A handwheel shuts the isolation valve on our vacuum cart, and this is the screw between wheel and poppet. Clockwise must shut it, and the poppet must stay where it is left. The poppet cannot turn; it travels 21 mm.

Positions in mm run outwards from the bonnet's outer face. The bonnet is bored Ø10 from −6 to 0, and Ø18 further in. A bush, Ø10 inside and 10 long, stands on the face. The wheel's hub begins at 10.3, with a Ø10 socket 28 deep and a Ø5 cross pin at 15.3. The poppet's stainless stem ends at −32 when shut and −11 when open, and is tapped M10 × 1.5 left hand, 34 deep.

The wheel gets up to 1.5 N m, so about 1.5 / (0.2 × 0.01) = 750 N acts along the screw, either way. It runs in room air. One per system, 100 a year.

The screw must turn without moving along, and push the poppet away when the wheel goes clockwise; that takes a left-hand thread. At 1.5 mm pitch its lead angle is 3°, too flat for the poppet to drive it back.

It is turned from CuAl10 bronze, because stainless steel would gall in the stainless stem, and partly plated with 5 µm of nickel. The thread reaches in to −43, so 10 mm of full thread stay engaged when shut, and 2 mm of the tapped depth remain when open. Beside the collar a Ø7.7 undercut, 3 mm long, gives the thread a clean end.

The collar, Ø15 × 4 mm, bears on the bonnet's inner shoulder while the valve is being shut. On opening, the pull goes through the cross pin to the hub. Beside the Ø5 pin hole 30 mm² of bronze remain, which bear 750 / 30 = 25 MPa. The Ø9.95 journal turns freely in bonnet and bush, and ends 2 mm short of the socket's floor.

CAD program (build123d, mm):

```python
"""Valve spindle. z runs outwards from the collar's inner face, which lies 10 mm inside the bonnet's outer face."""

from build123d import *

ANGLE_TOP = 103
BONNET_H = 17
COLLAR_Z = 110
THRUST_BUSH_L = 10
SPINDLE_PLAY = 0.3
KNOB_Z = ANGLE_TOP + BONNET_H + THRUST_BUSH_L + SPINDLE_PLAY
KNOB_PIN_Z = KNOB_Z + 5
SPINDLE_D = 10
SPINDLE_THREAD = 33
HANDWHEEL_PIN_D = 5
HANDWHEEL_SOCKET = 28
CUT = Mode.SUBTRACT
UP = (Align.CENTER, Align.CENTER, Align.MIN)
WAYS = {"+x": ((0, 1, 0), (1, 0, 0)), "-x": ((0, -1, 0), (-1, 0, 0)), "+y": ((-1, 0, 0), (0, 1, 0)),
        "-y": ((1, 0, 0), (0, -1, 0)), "+z": ((1, 0, 0), (0, 0, 1)), "-z": ((1, 0, 0), (0, 0, -1))}
HERE = [Location()]


def spot(x=0, y=0, z=0, way="+z"):
    """A place whose z points along way; on upright faces its y points up."""
    return Location(Plane((x, y, z), *WAYS[way]))


def on(frames, places):
    """Each of the places, taken in each of the frames."""
    frames = frames if isinstance(frames, list) else [frames]
    return [f * p for f in frames for p in (places if isinstance(places, list) else [places])]


def rod(d, z0, z1, at=HERE, mode=Mode.ADD):
    with Locations(*on(at, Pos(0, 0, z0))):
        Cylinder(d / 2, z1 - z0, align=UP, mode=mode)


def bore(d, z0, z1, at=HERE):
    rod(d, z0, z1, at, CUT)


def outline_of(points):
    """A face through points (u, v), or (u, v, radius) for a rounded corner."""
    with BuildSketch() as outline:
        with BuildLine():
            Polyline(*[p[:2] for p in points], close=True)
        make_face()
        for u, v, radius in (p for p in points if len(p) == 3):
            fillet(outline.vertices().sort_by_distance((u, v, 0))[0], radius)
    return outline.face()


def turned(points, at=HERE, mode=Mode.ADD):
    """Revolves the profile (diameter, z) about z."""
    profile = Plane.XZ * outline_of([(p[0] / 2, *p[1:]) for p in points])
    with Locations(*on(at, HERE)):
        add(Solid.revolve(profile, 360, Axis.Z), mode=mode)


journal, end = SPINDLE_D - 0.05, KNOB_Z + HANDWHEEL_SOCKET - 2 - COLLAR_Z
with BuildPart() as p:
    turned([(0, -SPINDLE_THREAD), (8, -SPINDLE_THREAD), (SPINDLE_D, 1 - SPINDLE_THREAD), (SPINDLE_D, -3), (7.7, -3), (7.7, 0), (15, 0), (15, 4), (journal, 4),
            (journal, end - 0.5), (9, end), (0, end)])
    bore(HANDWHEEL_PIN_D, -6, 6, spot(z=KNOB_PIN_Z - COLLAR_Z, way="+y"))

result = p.part
```
